At up to 50,000 rpm, this rotor top joins a small motor's magnet ring to its shaft and passes on 5 mN m. Heights are from the motor's mounting face: the shaft has a 2.01 mm seat from 6.2 mm up, and a propeller rests on the part at 7.7 mm; the steel ring, 12.6 mm bore and 13.5 mm outside, ends at 5.6 mm; inside it are twelve evenly spaced magnets of 0.04 g, each spanning 22° with its top at 5.1 mm and outer face at 6.28 mm radius. Fixed coils reach 5.75 mm high out to 4.4 mm radius and need cooling air; their iron core, 10 mm across, ends at 5.0 mm. The fixed bearing tube inside them, 4.76 mm across, ends at 6.0 mm, and a 0.2 mm shim lies between its upper bearing and this part. The yearly need is 12,000.

The part must run true, weigh little and let air reach the coils. I turn it from 7075-T6, with the shaft hole and the ring's spigot in one chucking so that they share an axis.

The 12.63 mm spigot presses into the ring by 0.03 mm. The steel ring, not the aluminium, holds the magnets against their outward pull, about 6 N each (0.04 g at 5.7 mm radius). The spigot's end is milled into a comb 0.8 mm deep, whose twelve gaps space the magnets as they are glued.

Five windows leave spokes 0.9 mm wide. Their underside is at 6.2 mm, 0.45 mm above the coils. The crown slopes from hub to rim, so the spokes are deepest near the shaft. The hub has a 2 mm bore, 1.5 mm long, for the press fit, and a flat top for the propeller.

The model, in FreeCAD:

```python
"""Bell."""

import math
import FreeCAD as App
import Part
from FreeCAD import Vector

BELL_BORE = 2
SHIM_T = 0.2
TUBE_TOP = 6.0
LEAD_IN = 0.1
BELL_D, RING_BORE, RING_Z, RING_H = 13.5, 12.6, 2.4, 3.2
MAGNETS = 12
MAGNET_ARC = 22
GLUE = 0.02
SPIGOT_Z, COMB_H, RING_PRESS = 5.1, 0.8, 0.03  # the spigot ends in a comb that spaces the magnets
COMB_GAP = (RING_BORE - 2 * GLUE) * math.sin(math.radians(MAGNET_ARC / 2)) + 2 * GLUE
BELL_UNDER, BELL_TOP, BELL_RECESS_D, BELL_HUB_D = TUBE_TOP + SHIM_T, 7.7, 10.8, 4.6
BELL_CROWN = [(BELL_D / 2, 6.3), (6.35, 6.7), (BELL_HUB_D / 2, 7.3), (BELL_HUB_D / 2, BELL_TOP)]
SPOKES, BELL_SPOKE_W, WINDOW_IN, WINDOW_OUT, WINDOW_R = 5, 0.9, 2.6, 5.3, 0.8


def spun(profile):
    """Revolves corners (r, z) about Z."""
    points = [Vector(r, 0, z) for r, z in profile]
    face = Part.Face(Part.makePolygon(points + points[:1]))
    return face.revolve(Vector(0, 0, 0), Vector(0, 0, 1), 360)


def bell_window():
    """The face between two spokes, with rounded corners."""
    turn = App.Rotation(Vector(0, 0, 1), 180 / SPOKES)
    offset = BELL_SPOKE_W / 2 + WINDOW_R
    corners = []
    # each corner is worked out beside a spoke along X, then turned into place
    for r, c in [(WINDOW_IN, WINDOW_IN + WINDOW_R), (WINDOW_OUT, WINDOW_OUT - WINDOW_R)]:
        centre = Vector(math.sqrt(c**2 - offset**2), -offset, 0)
        on_spoke = centre + Vector(0, WINDOW_R, 0)
        on_circle = centre * (r / c)
        middle = centre + (on_spoke + on_circle - centre * 2).normalize() * WINDOW_R
        corners.append([turn.multVec(p) for p in (on_spoke, middle, on_circle)])
    inner, outer = corners
    inner_low, outer_low = [[Vector(p.x, -p.y, 0) for p in corner] for corner in corners]
    edges = [
        Part.Arc(inner_low[2], Vector(WINDOW_IN, 0, 0), inner[2]).toShape(),
        Part.Arc(inner[2], inner[1], inner[0]).toShape(),
        Part.LineSegment(inner[0], outer[0]).toShape(),
        Part.Arc(outer[0], outer[1], outer[2]).toShape(),
        Part.Arc(outer[2], Vector(WINDOW_OUT, 0, 0), outer_low[2]).toShape(),
        Part.Arc(outer_low[2], outer_low[1], outer_low[0]).toShape(),
        Part.LineSegment(outer_low[0], inner_low[0]).toShape(),
        Part.Arc(inner_low[0], inner_low[1], inner_low[2]).toShape(),
    ]
    return Part.Face(Part.Wire(edges))


spigot, ring_top, comb = (RING_BORE + RING_PRESS) / 2, RING_Z + RING_H, SPIGOT_Z - COMB_H
part = spun([(BELL_BORE / 2, BELL_UNDER), (BELL_RECESS_D / 2, BELL_UNDER), (BELL_RECESS_D / 2, comb), (spigot - LEAD_IN, comb), (spigot, comb + LEAD_IN), (spigot, ring_top),
             (BELL_D / 2, ring_top), *BELL_CROWN, (BELL_BORE / 2, BELL_TOP)])

window = bell_window().translated(Vector(0, 0, SPIGOT_Z)).extrude(Vector(0, 0, BELL_TOP - SPIGOT_Z))
for i in range(SPOKES):
    part = part.cut(window.rotated(Vector(0, 0, 0), Vector(0, 0, 1), i * 360 / SPOKES))

gap = Part.makeBox(COMB_GAP, COMB_GAP, COMB_H, Vector(spigot - COMB_GAP / 2, -COMB_GAP / 2, comb))
for i in range(MAGNETS):
    part = part.cut(gap.rotated(Vector(0, 0, 0), Vector(0, 0, 1), MAGNET_ARC / 2 + i * 360 / MAGNETS))

result = part
Part.show(result)
```
